- A robot's cables leave an outside conduit here and enter the arm's tube. This part seats the conduit's end fitting on the tube.
- Tube: aluminium, 130 mm outside, 5 mm wall. Its axis is the datum. It has a 22 mm hole where the cables go in, and may be drilled and tapped beside it.
- Fitting: M25 x 1.5 thread, 7 mm long, pointing straight at the tube's axis. Its hexagon is 40 mm across corners and needs a flat seat. A 21.6 mm sleeve continues into the tube's hole.
- The conduit, 28.5 mm in diameter, tugs and twists as the arm swings.
- The arm works among people. Make 200 a year.

An M25 thread needs more metal than a 5 mm wall, and its hexagon needs a flat that a round tube doesn't have. A block of 6061 gives both. It is 62 mm along the tube and 52 across, with 8 mm corner radii, and its underside is hollowed to the tube's 130 mm so that it can't rock when the conduit pulls.

The flat top lies 73 mm from the tube's axis. That leaves 8 mm at the thinnest place, more than the fitting's 7 mm of thread.

Four M4 screws hold it, on 46 x 22 mm. Their centres are 25.5 mm from the middle, so a 7.6 mm button head clears the hexagon's corners by 1.7 mm. There is about 9 mm of block under each head, and an M4 x 14 then fills the tube's wall. The piece is milled from flat bar, the hollow with a ball cutter, and powder-coated with its seats masked.

The edge round the flat top has a 3 mm radius all round. Left square, on an arm that swings among people, it could cut or bruise someone. The screw heads end 4.2 mm from the nearest side, so they keep their flat seats, with 1.2 mm to spare.

The model, in FreeCAD:

```python
"""Conduit saddle. Its origin lies on the tube's axis, which runs along x."""

import FreeCAD as App
import Part
from FreeCAD import Vector

CLEAR = {3: 3.4, 4: 4.5, 5: 5.5, 6: 6.6, 8: 9, 10: 11, 12: 13.5}
UPPER_TUBE = {"d": 130}
SADDLE = {"long": 62, "wide": 52, "top": 73, "screws": (46, 22)}  # along the upper arm's tube
FITTING_M = 25


def corners_of(w, h, x=0, y=0):
    return [(x + a * w / 2, y + b * h / 2) for a, b in ((1, -1), (1, 1), (-1, 1), (-1, -1))]


def saddle_holes():
    deep = SADDLE["top"] - 60
    holes = [(0, 0, FITTING_M)] + [(x, y, CLEAR[4]) for x, y in corners_of(*SADDLE["screws"])]
    return [Part.makeCylinder(d / 2, deep, Vector(x, y, SADDLE["top"] - deep)) for x, y, d in holes]


long, wide, top = SADDLE["long"], SADDLE["wide"], SADDLE["top"]
bottom = UPPER_TUBE["d"] / 4

saddle = Part.makeBox(long, wide, top - bottom, Vector(-long / 2, -wide / 2, bottom))
saddle = saddle.makeFillet(8, [e for e in saddle.Edges if e.BoundBox.ZLength > 1])
saddle = saddle.makeFillet(3, [e for e in saddle.Edges if e.CenterOfMass.z > top - 0.01])  # the arm can brush people with this edge

tube = Part.makeCylinder(UPPER_TUBE["d"] / 2, 2 * long, Vector(-long, 0, 0), Vector(1, 0, 0))
saddle = saddle.cut(tube)
for hole in saddle_holes():
    saddle = saddle.cut(hole)

result = saddle
Part.show(result)
```
